This piece closes the rear of a servo joint's motor, carries shaft bearing and brake, and keeps the stator from sliding out. Millimetres; z from the module's rear face, angles from +x.

- Housing: face z 29.5, bore 103 to z 43.5, narrowing to 102 at z 45.5, 118 outside; M3 threads on 110 at 0, 120, 240°; 3 mm dowel at 60°.
- Stator: 102 across, from z 50. End turns: 93 across, from z 46.5, kept 3 from the metal behind and round them. Their insulating caps, 96 across and from z 45.5, take up part of that.
- Bearing: 58 x 7, z 41.5 to 48.5, floating on a 160 N wave spring 1.5 high.
- Brake: 84 across, z 23.5 to 38.5, M3 on 77 at 60, 180, 300°, 4 N m.
- Cover: rim z 24.5, bore 98; its M3 screws pass on 110 at 30° + n60°.
- Electronics: M3 at z 21.5, radius 45, at 38, 75, 135, 195, 246, 275, 308, 357°. The one at 308° takes the earth lug of the 220 V motor, and this piece passes the earth on to housing and cover: mask that thread, the face under the lug and the faces that meet both neighbours from the anodising.
- Pass through: socket 13.2 x 14 at 328°, plug 4 x 5 at 236°; their leads lie at radius 44.5.

IP65; 600 yearly.

The bearing has to run true to the housing, so its bore and the 103 spigot are turned in one holding, from 6061-T6. Milling then clears the end turns' room from the front.

A web 5 mm thick, z 38.5 to 43.5, carries bearing and brake. Its front face lies 3 mm from the end turns and 2 from their caps, and the brake screws into its back. The bearing sits in a boss 64 outside, with the spring on a ledge at z 40. Round the end turns stands a rim 1.3 thick. It ends 0.3 short of the stator, so it holds the stator in without pressing on it, and its 99 bore keeps 3 mm from the end turns and 1.5 from their caps.

A window of 14.5 x 16 lets the socket through, and a slot of 10 x 7 the plug. The ring round the brake is 7 wide and takes the electronics' threads. The spigot has an O-ring groove. The seat's own screw heads are sunk, so the cover closes over them.

The model, in CadQuery:

```python
"""Brake seat."""

import math
import cadquery as cq


def polar(radius, angle):
    return radius * math.cos(math.radians(angle)), radius * math.sin(math.radians(angle))


def bolt_circle(diameter, count, first=0):
    return [polar(diameter / 2, first + 360 * k / count) for k in range(count)]


SNUG = 0.01  # off a pilot that slides into its bore: held to js6, it lies as h6
TIGHT = 0.01  # on the spigot that centres the seat in the housing: held to js6, it lies about as k6
EDGE = 0.3
LEAD = 0.4
M3 = 3
M3_CORE = 2.5
M3_CLEAR = 3.4
M3_SINK = 6
M3_SINK_DEPTH = 3.2
RUN_OUT = 1.5  # drilled beyond a blind thread
DOWEL_CLEAR = 3.2
GROOVE_W = 2
GROOVE_DEPTH = 1.15
BODY_D = 118
COVER_TOP = 24.5
SEAT_TOP = 29.5
REAR_PCD, COVER_SCREW_COUNT, COVER_SCREW_FIRST = 110, 6, 30
COVER_SCREWS = bolt_circle(REAR_PCD, COVER_SCREW_COUNT, COVER_SCREW_FIRST)
SEAT_SCREWS = bolt_circle(REAR_PCD, 3)
REAR_DOWEL = [polar(REAR_PCD / 2, 60)]  # clocks the seat and the cover
STATOR_Z = 50
END_TURNS = 3.5
WINDING_CLEAR = 3
BEARING_D = 58
BEARING_W = 7
OUTER_SHOULDER = 54.5
REAR_BEARING_Z = 41.5
REAR_BEARING_TOP = REAR_BEARING_Z + BEARING_W
SPIGOT_D = 103
BRAKE_D = 84
WEB_Z = 38.5
WEB_TOP = STATOR_Z - END_TURNS - WINDING_CLEAR
BRAKE_PCD = 77
BRAKE_FIRST = 60
BRAKE_SCREWS = bolt_circle(BRAKE_PCD, 3, BRAKE_FIRST)
COVER_BORE = 98
PILOT_Z = 21.5
SPIGOT_TOP = 36
SPIGOT_GROOVE_Z = 31.5
SPRING_Z = 40
SEAT_BOSS_D, STOP_D, STOP_BORE, STOP_TOP = 64, 101.6, 99, STATOR_Z - 0.3  # a thin rim on the seat shuts the stator in from the rear
WINDOW_ANGLE, WINDOW_R, WINDOW_SIZE, WINDOW_CORNER = 328, 39.75, (14.5, 16), 3.5
NOTCH_ANGLE, NOTCH_R, NOTCH_SIZE = 236, 42.25, (10, 7)
BOARD_ANGLE = 135
DECK_R, DECK_THREAD = 45, 9.5  # the threads in the seat's rear face, round the brake
SPACERS = [polar(DECK_R, BOARD_ANGLE + a) for a in (-60, 0, 60)]
POWER_SOCKET_ANGLE, BRAKE_SOCKET_ANGLE, EARTH_ANGLE = 357, 275, 308
SOCKET_SCREWS, EARTH_SCREW = [polar(DECK_R, a) for a in (POWER_SOCKET_ANGLE, BRAKE_SOCKET_ANGLE)], [polar(DECK_R, EARTH_ANGLE)]
GUARD_FEET = (246, 38)
GUARD_SCREWS = [polar(DECK_R, a) for a in GUARD_FEET]
DECK_THREADS = SPACERS + SOCKET_SCREWS + EARTH_SCREW + GUARD_SCREWS
SEAT_OUTSIDE = [
    (COVER_BORE - SNUG, PILOT_Z, LEAD), (COVER_BORE - SNUG, COVER_TOP), (BODY_D, COVER_TOP, LEAD), (BODY_D, SEAT_TOP, LEAD),
    (SPIGOT_D + TIGHT, SEAT_TOP), (SPIGOT_D + TIGHT, SPIGOT_TOP), (STOP_D, SPIGOT_TOP + 2), (STOP_D, STOP_TOP, EDGE)]
SEAT_INSIDE = [
    (BRAKE_D, PILOT_Z, LEAD), (BRAKE_D, WEB_Z), (OUTER_SHOULDER - 1, WEB_Z), (OUTER_SHOULDER - 1, SPRING_Z),
    (BEARING_D, SPRING_Z), (BEARING_D, REAR_BEARING_TOP, LEAD), (STOP_BORE, REAR_BEARING_TOP), (STOP_BORE, STOP_TOP)]
SPIGOT_GROOVE_D = SPIGOT_D - 2 * GROOVE_DEPTH


def half_section(outside, inside):
    """Both outlines as points (radius, height), with their chamfers cut; the inner one runs back to the rear."""
    corners = outside + inside[::-1]
    points = [cq.Vector(c[0] / 2, c[1]) for c in corners]
    section = []
    for k, (corner, point) in enumerate(zip(corners, points)):
        neighbours = (points[k - 1], points[(k + 1) % len(points)])
        cut = [point + (n - point).normalized() * corner[2] for n in neighbours] if len(corner) > 2 else [point]
        section.extend((p.x, p.y) for p in cut)
    return section


def annulus(outer, inner, start, end):
    """A plain ring about z."""
    return cq.Workplane("XY", origin=(0, 0, start)).circle(outer / 2).circle(inner / 2).extrude(end - start)


def from_rear(body, points, z):
    """Places on the body whose holes and screws point to the front."""
    rear = cq.Workplane(cq.Plane(origin=(0, 0, z), xDir=(1, 0, 0), normal=(0, 0, -1)))
    return body.copyWorkplane(rear).pushPoints([(x, -y) for x, y in points])


seat = (
    cq.Workplane("XZ")
    .polyline(half_section(SEAT_OUTSIDE, SEAT_INSIDE))
    .close()
    .revolve(360, (0, 0, 0), (0, 1, 0))
)
seat = seat.cut(annulus(BODY_D, SPIGOT_GROOVE_D, SPIGOT_GROOVE_Z, SPIGOT_GROOVE_Z + GROOVE_W))
seat = seat.cut(annulus(STOP_BORE, SEAT_BOSS_D, WEB_TOP, REAR_BEARING_TOP))  # room of the end turns

window = (
    cq.Workplane("XY", origin=(WINDOW_R, 0, PILOT_Z))
    .rect(*WINDOW_SIZE)
    .extrude(WEB_TOP - PILOT_Z)
    .edges("|Z")
    .fillet(WINDOW_CORNER)
    .rotate((0, 0, 0), (0, 0, 1), WINDOW_ANGLE)
)
notch = (
    cq.Workplane("XY", origin=(NOTCH_R, 0, PILOT_Z))
    .slot2D(*NOTCH_SIZE)
    .extrude(WEB_TOP - PILOT_Z)
    .rotate((0, 0, 0), (0, 0, 1), NOTCH_ANGLE)
)
seat = seat.cut(window).cut(notch)

seat = from_rear(seat, COVER_SCREWS, COVER_TOP).hole(M3_CLEAR)
seat = from_rear(seat, SEAT_SCREWS, COVER_TOP).cboreHole(M3_CLEAR, M3_SINK, M3_SINK_DEPTH)
seat = from_rear(seat, REAR_DOWEL, COVER_TOP).hole(DOWEL_CLEAR)
seat = from_rear(seat, BRAKE_SCREWS, WEB_Z).hole(M3)
seat = from_rear(seat, DECK_THREADS, PILOT_Z).hole(M3, DECK_THREAD)
seat = from_rear(seat, DECK_THREADS, PILOT_Z).hole(M3_CORE, DECK_THREAD + RUN_OUT)

result = seat
```
